This is the vertical shaft on which a stacker's steering tiller turns, ±90°. Heights are from the top of the deck.

- Two 6006 bearings (30 x 55 x 13) sit in a fixed column: one from −10 to 3, one from 108 to 121. The column's top is at 121.
- An angle sensor under the deck, from −13 to −41, clamps on a 20 mm shaft.
- A 19 mm plate that carries the tiller is welded on top, at height 142.
- A 14 mm friction pad in the column, 38 from the axis, presses upward on the shaft's head.
- A 10 mm dowel, hanging from the head 38 from the axis on the front side, meets two stops in the column.
- One 4.5 mm cable and two of 2 mm must pass down the middle.

A rider may lean on the tiller with 500 N, 660 mm behind the axis. 300 a year.

The lean gives 330 N m at the upper bearing, so that section governs. A 30 mm shaft with a 12 mm bore has 2.6 cm³ and sees 128 MPa. S355 carries that with a factor of 2.5, as it yields at 315 MPa in the 100 mm bar that the head needs. The bore passes all three cables.

The part is turned in one piece. A 96 mm disc, 13 mm thick, forms the head. It covers the friction pad's track, which reaches 45 mm from the axis, and gives the tiller plate a wide ring to weld to. An 8 mm neck, 36 mm across, rests on the upper bearing and holds the disc clear of the column.

Below the lower bearing a circlip groove keeps the shaft from lifting out; bending is low there. The end steps down to 20 mm for the sensor. The dowel's hole is reamed 0.03 mm under size so that it grips, and sits opposite the friction pad, so the two never meet within ±90°.

CAD program (build123d, mm):

```python
"""Tiller spindle. Hollow for the tiller's lead; z = 0 is the top of the deck."""

from build123d import *

T13 = 12.7
LEAD_IN, TIGHT = 0.8, 0.03  # chamfer; how much smaller a dowel's hole is reamed
UP = (0, 0, 1)
DOWN = (0, 0, -1)
TILLER_BEARING = (30, 55, 13)  # 6006
COLUMN_H = 121
COLUMN_DROP = 10
DISC_D = 96
DISC_T = 13
DISC_GAP = 8
SPINDLE_BORE = 12
SENSOR_SHAFT = 20
SENSOR_H = 28
STOP_D = 10
YAW_STOP_R = 38


def at(point, axis=UP, x_dir=None):
    """The place whose z runs along axis through point."""
    return Location(Plane(origin=point, z_dir=axis, x_dir=x_dir))


def rod(d, z0, z1, place=Location(), mode=Mode.ADD):
    with Locations(place * Location((0, 0, (z0 + z1) / 2))):
        Cylinder(d / 2, abs(z1 - z0), mode=mode)


def bore(d, z0, z1, place=Location()):
    rod(d, z0, z1, place, Mode.SUBTRACT)


def lead_in(part, *rims, size=LEAD_IN):
    """Chamfers the round edges given as (diameter, z)."""
    rounds = part.edges().filter_by(GeomType.CIRCLE)
    chamfer([e for e in rounds for d, z in rims if abs(2 * e.radius - d) < 0.01 and abs(e.arc_center.Z - z) < 0.01], size)


def drilled(d, spots, depth, along=DOWN, **more):
    """Through holes that start at spots."""
    return [dict(at=p, along=along, d=d, depth=depth, **more) for p in spots]


def holes(table):
    for h in table:
        place = at(h["at"], h["along"])
        bore(h["d"], 0, h["depth"], place)
        if h.get("blind") and "pitch" in h:
            bore(h["d"] - h["pitch"], 0, h["depth"] + 3 * h["pitch"], place)
        if "countersink" in h:
            with Locations(place):
                Cone(h["countersink"] / 2, 0, h["countersink"] / 2, align=(Align.CENTER, Align.CENTER, Align.MIN), mode=Mode.SUBTRACT)


CLIP_30 = (28.6, 1.6)
SPINDLE_CLIP = -COLUMN_DROP
SPINDLE_END = -T13 - SENSOR_H
SPINDLE_HOLES = drilled(STOP_D - TIGHT, [(0, -YAW_STOP_R, COLUMN_H + DISC_GAP + DISC_T)], DISC_T, ream=True)

d, disc = TILLER_BEARING[0] + 0.01, COLUMN_H + DISC_GAP
with BuildPart() as p:
    rod(SENSOR_SHAFT, SPINDLE_END, 0)
    rod(d, SPINDLE_CLIP - 4, SPINDLE_CLIP - CLIP_30[1])
    rod(CLIP_30[0], SPINDLE_CLIP - CLIP_30[1], SPINDLE_CLIP)
    rod(d, SPINDLE_CLIP, COLUMN_H)
    rod(36, COLUMN_H, disc)
    rod(DISC_D, disc, disc + DISC_T)
    bore(SPINDLE_BORE, SPINDLE_END, disc + DISC_T)
    lead_in(p, (SENSOR_SHAFT, SPINDLE_END), (d, SPINDLE_CLIP - 4), (DISC_D, disc + DISC_T))
    holes(SPINDLE_HOLES)

result = p.part
```
